- The pivot on which a mower's cutting blade swings freely.
- Datum: underside of the blade disc, at radius 66 mm from the spindle.
- Blade: 0.6 mm thick, below the disc, with a 6.3 mm hole. It must turn without binding when grass juice dries on it.
- Disc: 3 mm aluminium with a 4.2 mm hole. Above it sits an M4 lock nut, 5 mm high.
- Free room: 6 mm below the disc, 11 mm above it.
- At 3,200 rpm the blade pulls sideways with 20 N; stones add shocks.
- Blades are changed with hand tools, after the disc has been unscrewed and taken off.
- Three per mower, 30,000 a year.

The screw must be tight while the blade stays loose, so it has a shoulder: 6 mm across and 1 mm long. The shoulder bears on the disc and takes the nut's clamping force. The 0.6 mm blade keeps 0.4 mm of play along it and 0.3 mm across.

The head is 9.5 mm wide, so it overlaps the blade's hole by 1.6 mm all round. It is 2.8 mm high, which puts its face 3.8 mm below the disc. A 3 mm hexagon socket is reached from below.

The M4 end is 9 mm long: 3 mm for the disc, 5 mm for the nut and 1 mm to spare.

At 30,000 a year, heading forms head, shoulder and socket without chips, and the thread is rolled. C10C flows well in the die, and zinc protects it from wet grass.

CAD program (CadQuery, mm):

```python
"""Blade screw. The shoulder bears on the disc at z = 0, and leaves the blade free to swing."""

import math

import cadquery as cq

PIVOT_HEAD, PIVOT_SHOULDER, PIVOT_THREAD, PIVOT_SOCKET = (9.5, 2.8), (6, 1), (4, 9), (3, 1.8)  # diameter, length


def turned(profile):
    """A profile of (radius, z) revolved about an upright axis."""
    return cq.Workplane("XZ").polyline(profile).close().revolve(360, (0, 0, 0), (0, 1, 0))


(head, head_l), (shoulder, shoulder_l), (d, length) = PIVOT_HEAD, PIVOT_SHOULDER, PIVOT_THREAD
top = -shoulder_l - head_l
pivot = turned([(0, top), (head / 2 - 0.6, top), (head / 2, top + 0.6), (head / 2, -shoulder_l), (shoulder / 2, -shoulder_l), (shoulder / 2, 0),
                (d / 2 - 0.23, 0), (d / 2 - 0.23, 0.8), (d / 2, 0.8), (d / 2, length), (0, length)])
socket = (
    cq.Workplane("XY", origin=(0, 0, top))
    .polygon(6, PIVOT_SOCKET[0] / math.cos(math.pi / 6))
    .extrude(PIVOT_SOCKET[1])
)

result = pivot.cut(socket)
```
